Please design the sheet for a small motor's stator: 55,000 a year, eleven to a stack about 3.9 mm high. On the motor's axis as datum, the stack slides over a 23.16 mm tube that has a flat 11.26 mm from the axis, and is bonded there. Outside it runs a rotor with fourteen magnets on a 35.6 mm inner diameter; keep 0.3 mm of air. Each pole sends about 20 microweber into a tooth. The winding is twelve coils of 52 turns, in wire 0.28 mm over its enamel, laid through the slot openings after 0.2 mm of insulation is put on the slot walls. The motor gives 0.065 N m and turns at up to 2,100 rpm, so the flux alternates at 245 Hz.

Flux that alternates at 245 Hz calls for thin electrical steel. I take 0.35 mm M270-35A, and eleven sheets make 3.85 mm. At 55,000 a year a progressive die pays.

Twelve coils mean twelve teeth. Each is 3 mm wide: 20 microweber over 3 x 3.85 mm is 1.7 T, close to saturation, so I don't go narrower. The yoke behind the slots is about 1.6 mm at its narrowest, because the flux splits there and each way carries half.

The outside is 35 mm, for the 0.3 mm gap. Shoes widen the teeth toward the magnets and leave slot openings of 2 mm; with insulation, 1.6 mm remains for the 0.28 mm wire. The bore is 23.2 mm, 0.04 mm over the tube for adhesive, and its flat lines up every sheet.

CAD program (build123d, mm):

```python
"""Stator lamination."""

import math
from build123d import *

TEETH = 12
STATOR_D, STATOR_BORE = 35, 23.2
STATOR_FLAT = 0.3  # clocks the stack on the tube
SHEET_T = 0.35
TOOTH_W, TOOTH_ROOT, TOOTH_SHOE = 3, 13.1, 16.5
SLOT_MOUTH, SLOT_CORNER = 2, 0.2


def stator_slot(coat=0.0):
    """Corners of the winding slot that lies on +x, from its mouth round to its mouth; a coat narrows it all round."""
    half_pitch = 180 / TEETH
    flank, root, shoe, mouth = TOOTH_W / 2 + coat, TOOTH_ROOT + coat, TOOTH_SHOE - coat, SLOT_MOUTH / 2 - coat
    on_tooth = lambda along, across: Vector(along, -across).rotate(Axis.Z, half_pitch)
    shoe_tip = (shoe * math.sin(math.radians(half_pitch)) - mouth) / math.cos(math.radians(half_pitch))
    side = [Vector(STATOR_D / 2 + 1, mouth), on_tooth(shoe, shoe_tip), on_tooth(shoe, flank), on_tooth(root, flank)]
    bottom = root / math.cos(math.radians(half_pitch))
    return [*((p.X, p.Y) for p in side), (bottom, 0), *((p.X, -p.Y) for p in reversed(side))]


def lamination_plan():
    with BuildSketch() as slot:
        Polygon(*stator_slot(), align=None)
        fillet(slot.vertices().filter_by_position(Axis.X, 0, STATOR_D / 2), SLOT_CORNER)
    with BuildSketch() as bore:
        Circle(STATOR_BORE / 2)
        split(bisect_by=Plane.YZ.offset(STATOR_BORE / 2 - STATOR_FLAT), keep=Keep.BOTTOM)
    with BuildSketch() as plan:
        Circle(STATOR_D / 2)
        add(bore.sketch, mode=Mode.SUBTRACT)
        with PolarLocations(0, TEETH):
            add(slot.sketch, mode=Mode.SUBTRACT)
    return plan.sketch


with BuildPart() as sheet:
    extrude(lamination_plan(), amount=SHEET_T)

result = sheet.part
```
